Thirteen identical strips, glued edge to edge, form the rounded back of a mandolin. Each fills 12.86 degrees of turn about the bowl's axis. Along its middle, the outer face follows this profile, starting on the axis at the tail and square to it: 7 mm straight, 110 mm radius for 14 degrees, 85 mm for 68, 195 mm for 24 and 280 mm for 19, with 4 mm straights between the bends. It then runs straight to the neck joint, 17.6 mm from the axis.

At the tail the strips are glued to a block reaching 36 mm from the axis, and a cap hides everything within 10 mm of it. At the neck, a block backs the last 35 mm of the bowl's length. One more strip at each rim completes the bowl. If the bowl alone carried the strings' 480 N, each of the fifteen strips would see about 32 N along the axis. Seasons swing from dry to damp. The yearly need is 3,900.

A strip that bends in one direction only can be cut from thin flat stock, so the stave stays flat across its width and the bowl is faceted. Walnut 1.6 mm thick, bent hot on a form, takes the tightest radius of 85 mm at 0.8/84 = 1% strain.

Both edges lie in planes through the bowl's axis, 12.86 degrees apart. Neighbours therefore meet face to face without fitting, and one shape serves all thirteen places. The width follows from this: 23 mm at the widest point and 4 mm at the neck.

At the tail the edges would run out to a point. I stop the strip 5 mm from the axis, where it is still 1.1 mm wide, and the cap hides the gap. Where it leaves the tail block the section is 8.1 x 1.6 mm. The strip runs only 14 degrees off square to the axis there, so 32 N along the axis presses it with 32/sin 14° = 132 N. That gives 10 MPa before any bending; walnut bears about 50 MPa along the grain.

The part in FreeCAD (millimetres):

```python
"""Stave. Y is the bowl's axis, toward the neck. The origin lies 110 mm from the tail, under the cant, where the mandolin's top is creased."""

from math import cos, radians, sin
import FreeCAD as App
import Part
from FreeCAD import Vector

CANT = 7
HEEL_Y = 192  # where the neck meets the body
TAIL, TAIL_FLAT, LAND = 110, 7, 4  # cant to tail, and the straights before and between the bends
BENDS = [(110, 14), (85, 68), (195, 24), (280, 19)]  # radius and angle, from tail to neck
RISE = 29  # from the axis up to the cant
STAVES, WALL, STAVE_TIP = 13, 1.6, 5
STAVE_ANGLE = 180 / (STAVES + 1)
HEEL = HEEL_Y * cos(radians(CANT))  # along the bowl's axis
FAR = 400  # reach of the trimming solids, past every piece


def rim(depth=0):
    """The bowl's profile from the stave's tip to the heel, so far inside: its ends, and three points for each bend."""
    points = [Vector(STAVE_TIP, -TAIL + depth, 0)]
    x, y, heading = TAIL_FLAT, -TAIL, 0
    for bend in BENDS:
        radius, angle = bend
        cx, cy = x - radius * sin(heading), y + radius * cos(heading)
        for turn in (0, angle / 2, angle):
            a = heading + radians(turn)
            points.append(Vector(cx + (radius - depth) * sin(a), cy - (radius - depth) * cos(a), 0))
        heading += radians(angle)
        x, y = cx + radius * sin(heading), cy - radius * cos(heading)
        run = (HEEL - y) / sin(heading) if bend is BENDS[-1] else LAND
        x, y = x + run * cos(heading), y + run * sin(heading)
    points.append(Vector(x - depth * sin(heading), y + depth * cos(heading), 0))
    return points


def trace(points):
    """The edges from the first of the profile's points to the last."""
    edges = []
    for i in range(1, len(points) - 1, 3):
        edges.append(Part.LineSegment(points[i - 1], points[i]).toShape())
        edges.append(Part.Arc(points[i], points[i + 1], points[i + 2]).toShape())
    edges.append(Part.LineSegment(points[-2], points[-1]).toShape())
    return edges


def band(thickness):
    """A tall strip bent to the profile, with square ends."""
    outer, inner = rim(), rim(thickness)[::-1]
    edges = trace(outer)
    edges.append(Part.LineSegment(outer[-1], inner[0]).toShape())
    edges += trace(inner)
    edges.append(Part.LineSegment(inner[-1], outer[0]).toShape())
    strip = Part.Face(Part.Wire(edges)).extrude(Vector(0, 0, 4 * RISE))
    strip.translate(Vector(0, 0, -2 * RISE))
    return strip


def sector():
    """One stave's share of the turn about the bowl's axis."""
    half = radians(STAVE_ANGLE / 2)
    x, z = FAR * cos(half), FAR * sin(half)
    corners = [Vector(0, -FAR, 0), Vector(x, -FAR, -z), Vector(x, -FAR, z)]
    triangle = Part.makePolygon(corners + corners[:1])
    return Part.Face(triangle).extrude(Vector(0, 2 * FAR, 0))


stave = band(WALL).common(sector())

result = stave
Part.show(result)
```
